- Clamps one supply cable, 4/0 copper or 300 kcmil compact aluminium, up to 15 mm across, and passes 225 A to the pad beneath.
- Datum: the pad's face and the middle of its fixing hole.
- Three sit in a main breaker: pad 25 x 25 mm with a 3/8-16 thread, in a pocket 26 mm wide, 29 mm long and 37 mm high. The lug slides in from the open end. A 20 mm port over the middle admits tools.
- One sits on a neutral plate, with a 3/8 in screw and nut, between keys 25.8 mm apart and 2 mm high.
- The cable enters parallel to the pad.
- The fixing screw has a 16 mm washer and a head 6.3 mm high, and must stay clear of the cable.
- Make 40,000 a year.

One lug has to suit both seats, so the pocket sets the outside: 25 x 25 mm and 36 mm high. With 0.5 mm on each side, the pocket's walls also keep it from turning.

I saw it from a hollow 6061-T6 extrusion that already has the 17 mm cable bore, with 4 mm walls. The rest is drilled and tapped from the top in one set-up, then the lug is tinned.

The fixing screw goes in through the top, down to a seat 3 mm above the pad, and its head ends at 9.3 mm. The counterbore takes away the bore's floor across its whole width, and the binding screw presses the cable down into the gap. With the seat at 4 mm and the bore's axis at 19 mm, 0.2 mm of sag would put the cable on the head. So the axis lies at 20.5 mm and the bore starts at 12 mm, which leaves 2.7 mm over the head and 7 mm of thread above the bore. To touch the head, the cable's underside would have to bend to a radius of 15.5 mm across the 17.5 mm counterbore. Single strands can bend that far, so the gap alone doesn't rule contact out: a 300 kcmil cable fully tightened in a first lug must leave no mark on the head. A flat-bottomed 17.5 mm drill makes the counterbore for the 16 mm washer and is also the tapping size for the 3/4-16 binding screw above the cable. Beside that thread 3 mm of wall remains.

The model, in OpenSCAD:

```openscad
// Lug.

$fn = 96;

THREE_QUARTERS = [19.05, 1.588];
THREE_EIGHTHS_CLEAR = 10.2;
LUG_SIZE = [25, 25, 36];
LUG_BORE = 17;
LUG_AXIS = 20.5;  // the cable sags into the counterbore: the bore starts 2.7 above the fixing screw's head
LUG_SEAT = 3;
LUG_DRILL = 17.5;
eps = 0.01;

module lug_profile() {
    difference() {
        translate([-LUG_SIZE[0] / 2 + 1, 1])
            offset(r = 1)
                square([LUG_SIZE[0] - 2, LUG_SIZE[2] - 2]);
        translate([0, LUG_AXIS])
            circle(d = LUG_BORE);
    }
}

module lug() {
    difference() {
        rotate([90, 0, 0])
            linear_extrude(height = LUG_SIZE[1], center = true)
                lug_profile();
        for (cut = [[THREE_EIGHTHS_CLEAR, -eps], [LUG_DRILL, LUG_SEAT], [THREE_QUARTERS[0], LUG_AXIS]])
            translate([0, 0, cut[1]])
                cylinder(d = cut[0], h = LUG_SIZE[2]);
    }
}

lug();
```
